In a drone's outrunner motor this part links the turning magnet ring, the shaft and the propeller. Heights are from the motor's mounting face.

- Shaft: 4 mm, hardened, fixed in the part and standing out above it to centre the propeller.
- Upper bearing: inner ring 5.6 mm outside, top at 23.5 mm; the part rests on it.
- Windings end at 23.7 mm and need air.
- Steel ring with the magnets: 46.5 mm outside, 44.5 mm bore, top at 26.5 mm.
- Propeller: seat at 32 mm, two M3 screws 12 mm apart.
- Up to 7,100 rpm, 23 N of lift, 0.5 N m.
- Magnets run 0.25 mm from the stator, so ring and shaft must be concentric.
- Outdoor use. Yearly need: 6,000.

The 0.25 mm air gap decides the process. The shaft bore and the spigot for the steel ring are turned in one chucking, so they share one axis. Aluminium 6061-T6 keeps the rotor light and takes threads.

The bore is reamed to 3.97 mm and holds the 4 mm shaft by a press fit over 8.5 mm. The spigot is 44.58 mm, a press fit in the ring's 44.5 mm bore, and a 46.5 mm shoulder sets the ring's height. A small boss, 5.5 mm across, touches only the bearing's inner ring. The rest of the underside lies at 24.5 mm, 0.8 mm above the windings.

The crown is 6.5 mm thick beside the propeller seat and thins to about 3 mm at the rim, as the load spreads. Six rounded windows are milled between seat and rim to let cooling air through. Both M3 threads run the full depth. The part is balanced last, together with shaft, ring and magnets.

CAD program (FreeCAD, mm):

```python
"""Bell."""

import FreeCAD as App
import Part
from FreeCAD import Vector

UP = Vector(0, 0, 1)
DOWN = Vector(0, 0, -1)


def both(points):
    """An outline from its half with y > 0."""
    return [*points, *((x, -y) for x, y in reversed(points) if y)]


TUBE_TOP = 23.5
BELL_D = 46.5
FLUX_BORE = 44.5
PROP_Z = 32
BELL_PROFILE = [(0, TUBE_TOP), (2.75, TUBE_TOP), (2.75, 24.5), (22.1, 24.5), (FLUX_BORE / 2 + 0.04, 24.8), (FLUX_BORE / 2 + 0.04, 26.5),
                (BELL_D / 2, 26.5), (BELL_D / 2, 27.5), (10, 31), (10, PROP_Z), (0, PROP_Z)]
BELL_WINDOW, BELL_WINDOWS = both([(10.8, 4), (18.9, 8.6), (21, 0)]), (6, 30)  # how many, and the first one's angle
PROP_SCREWS = [(-6, 0), (6, 0)]  # M3 at the usual 12 mm
BELL_BORE = Part.makeCylinder(3.97 / 2, PROP_Z - TUBE_TOP, Vector(0, 0, TUBE_TOP), UP)
BELL_HOLES = [Part.makeCylinder(3 / 2, 7.5, Vector(x, y, PROP_Z), DOWN) for x, y in PROP_SCREWS]


def outline(points):
    """A face from its corners."""
    return Part.Face(Part.makePolygon([*points, points[0]]))


bell = outline([Vector(x, 0, z) for x, z in BELL_PROFILE]).revolve(Vector(0, 0, 0), UP, 360)

window = outline([Vector(x, y, TUBE_TOP) for x, y in BELL_WINDOW]).extrude(UP * PROP_Z)
window = window.makeFillet(2.7, [e for e in window.Edges if e.BoundBox.ZLength > 1])
count, start = BELL_WINDOWS
windows = [window.rotated(Vector(0, 0, 0), UP, start + i * 360 / count) for i in range(count)]

bell = bell.cut([*windows, BELL_BORE, *BELL_HOLES])

result = bell.removeSplitter()
Part.show(result)
```
